This is the cold chamber of a refrigerated centrifuge. Datum: the rotor's axis and the underside of the deck.

Swinging buckets sweep out to a radius of 177 mm at 60 mm down, and reach 143 mm down at their lowest. Keep 5 mm clear of them. A steel guard ring of 201 mm inside radius surrounds you. Between the two must fit an 8 mm evaporator tube, soldered to your outside, and at least 8 mm of foam. Touch neither guard nor deck, or they will sweat.

The motor's nose, 56 mm across, comes up through the middle and sways; a rubber boot will be glued to your floor out to 80 mm radius. A 6 mm temperature probe passes through 70 mm from the axis, towards the front. A gasket's skirt presses on your wall 22 mm down.

Expect -10 to +40 °C, condensate, and wiping with 70% ethanol. 800 a year.

Cold has to pass from the tube through the wall, and the inside is wiped with ethanol, so the bowl is thin stainless steel 304, 1 mm thick and polished. It is round, and spinning over a mandrel suits 800 a year without press tools.

The inside radius is 182 mm: 177 for the buckets and 5 to spare. With wall and tube it reaches 191 mm, which leaves 10 mm for foam. The bowl is 152 mm deep and hangs 3 mm below the deck, so its floor is 12 mm under the lowest point of the buckets. The 40 mm corner lets the sheet flow in spinning, wipes clean easily and stays clear of the swing.

The rim turns outwards to 194 mm, which stiffens the edge yet stops 7 mm short of the guard. A 70 mm hole gives the motor's nose 7 mm all round, and the floor is flat well beyond the boot. The probe's 6.5 mm hole is drilled in a jig afterwards.

The model, in build123d:

```python
"""Bowl. The origin lies on the rotor's axis at the top of the floor, 155 mm below the underside of the deck; z points up and -y to the front."""

from build123d import *

BOWL_R, BOWL_T, BOWL_H, BOWL_CORNER, BOWL_LIP, BOWL_HOLE = 182, 1, 152, 40, 8, 70
BOWL_RIM = 194
PROBE_R = 70
PROBE_HOLE = 6.5


def rods(d, z0, z1, points=((0, 0),), plane=Plane.XY, d1=None):
    """Cylinders, or cones from d to d1, that stand square to a plane at points of it."""
    seats = [Plane(plane.from_local_coords((x, y, z0)), plane.x_dir, plane.z_dir) for x, y, *_ in points]
    return [Solid.make_cone(d / 2, d1 / 2, z1 - z0, s) if d1 else Solid.make_cylinder(d / 2, z1 - z0, s) for s in seats]


def rounded(points):
    """A face from corners (x, y) or (x, y, radius)."""
    face = Face(Wire.make_polygon([p[:2] for p in points]))
    for x, y, radius in (p for p in points if len(p) == 3):
        face = face.fillet_2d(radius, [face.vertices().sort_by_distance((x, y, 0))[0]])
    return face if face.normal_at().Z > 0 else -face


def turned(profile, solid=False):
    """A profile of (r, z) corners revolved about z; solid closes it on the axis."""
    with BuildPart() as body:
        with BuildSketch(Plane.XZ):
            add(rounded([(0, profile[0][1]), *profile, (0, profile[-1][1])] if solid else profile))
        revolve()
    return body.part


rim, t = BOWL_RIM, BOWL_T

result = turned([(BOWL_HOLE / 2, 0), (BOWL_R, 0, BOWL_CORNER), (BOWL_R, BOWL_H, BOWL_LIP), (rim, BOWL_H), (rim, BOWL_H - t),
               (BOWL_R + t, BOWL_H - t, BOWL_LIP - t), (BOWL_R + t, -t, BOWL_CORNER + t), (BOWL_HOLE / 2, -t)]) - rods(PROBE_HOLE, -t, 0, [(0, -PROBE_R)])
```
